- One support for a lidar and a depth camera in the nose of an indoor robot, so that the two keep their alignment.
- Datum: the lidar's vertical axis at the underside of the deck; x forward, z up, mm.
- Deck: a 58 square opening round the axis, M4 clearance holes at (±40, ±21), front edge at x = 76.
- Between deck and support: four M4 hexagon standoffs, 10 long, threaded at the top and with an 8 mm stud below.
- Lidar: 56 square, 110 g, four M2.5 threads at ±21.5 in its base, lead from the middle of the base. Its head, 23 to 41 above the base, must look out between z = 11 and z = 38.
- Camera: 90 wide, 25 high, 72 g. Its back stands at x = 99 and its middle at z = −40, with two M3 threads 45 apart.
- Shocks from door sills.
- 200 sets a year.

With the lidar's base 10 mm below the deck, its head spans z = 13 to 31, inside the open band. The camera needs an upright face 99 mm ahead. One strip with a single bend gives both faces, and the bend fixes their angle for good.

I cut it by laser from 1.9 mm mild steel, fold it and zinc plate it. It is 60 mm wide, which covers both screw patterns. The level part holds four 5.4 mm holes for clinch nuts under the deck's holes. The standoffs screw into these nuts and set the 10 mm, and the unit is fastened from above. It also has the lidar's four 2.9 mm holes and a 20 mm hole for its lead. The front leg has two 3.4 mm holes for the camera.

The camera overhangs the front fixing by 59 mm. The strip's stiffness there is 3 × 205,000 × 34.3/59³ = 103 N/mm, so the camera's 0.7 N bends it by less than 0.01 mm.

The model, in build123d:

```python
"""Camera hanger. It carries the lidar too.

The origin is on the floor under the robot's middle; z is up and -x is forward.
The lidar's axis meets the underside of the deck at (-150, 0, 189.96).
"""

from build123d import *

LIGHT = 1.9
ALU = 3.04
WALL = 3
CLEAR = {2: 2.4, 2.5: 2.9, 3: 3.4, 4: 4.5, 5: 5.5, 6: 6.6, 8: 9}  # ISO 273 medium
CLINCH_HOLE = {4: 5.4, 6: 8.7}


def four(x, y, about=(0, 0)):
    return [(about[0] + i * x, about[1] + j * y) for i in (-1, 1) for j in (-1, 1)]


LENGTH = 550
SKIRT_TOP = 196
CAMERA_Z = 150
DECK_TOP = SKIRT_TOP - WALL
DECK_Z = DECK_TOP - ALU
PILLAR = 10
LIDAR_AT = (-150, 0)
LIDAR_Z = DECK_Z - PILLAR
LIDAR_SCREWS, HANGER_SCREWS = four(21.5, 21.5, LIDAR_AT), four(40, 21, LIDAR_AT)
CAMERA_BACK = -249
CAMERA_SCREWS = 22.5
HANGER_W = 60
HANGER_END = -101
HANGER_LINE = [(CAMERA_BACK + LIGHT / 2, CAMERA_Z - 14), (CAMERA_BACK + LIGHT / 2, LIDAR_Z - LIGHT / 2), (HANGER_END, LIDAR_Z - LIGHT / 2)]
LIDAR_LEAD_HOLE = 20


def holes(d, places, on=Location()):
    with Locations(on), Locations(*places):
        Cylinder(d / 2, 2 * LENGTH, mode=Mode.SUBTRACT)


def strip(line, t, plane):
    """The section of bent sheet along its middle line; the inside radius is one thickness."""
    with BuildSketch(plane) as section:
        with BuildLine():
            FilletPolyline(*line, radius=1.5 * t)
        trace(line_width=t)
    return section.sketch


with BuildPart() as hanger:
    extrude(strip(HANGER_LINE, LIGHT, Plane.XZ), amount=HANGER_W / 2, both=True)
    holes(CLINCH_HOLE[4], HANGER_SCREWS)
    holes(CLEAR[2.5], LIDAR_SCREWS)
    holes(LIDAR_LEAD_HOLE, [LIDAR_AT])
    holes(CLEAR[3], [(-CAMERA_SCREWS, CAMERA_Z), (CAMERA_SCREWS, CAMERA_Z)], Plane.YZ.location)

result = hanger.part
```
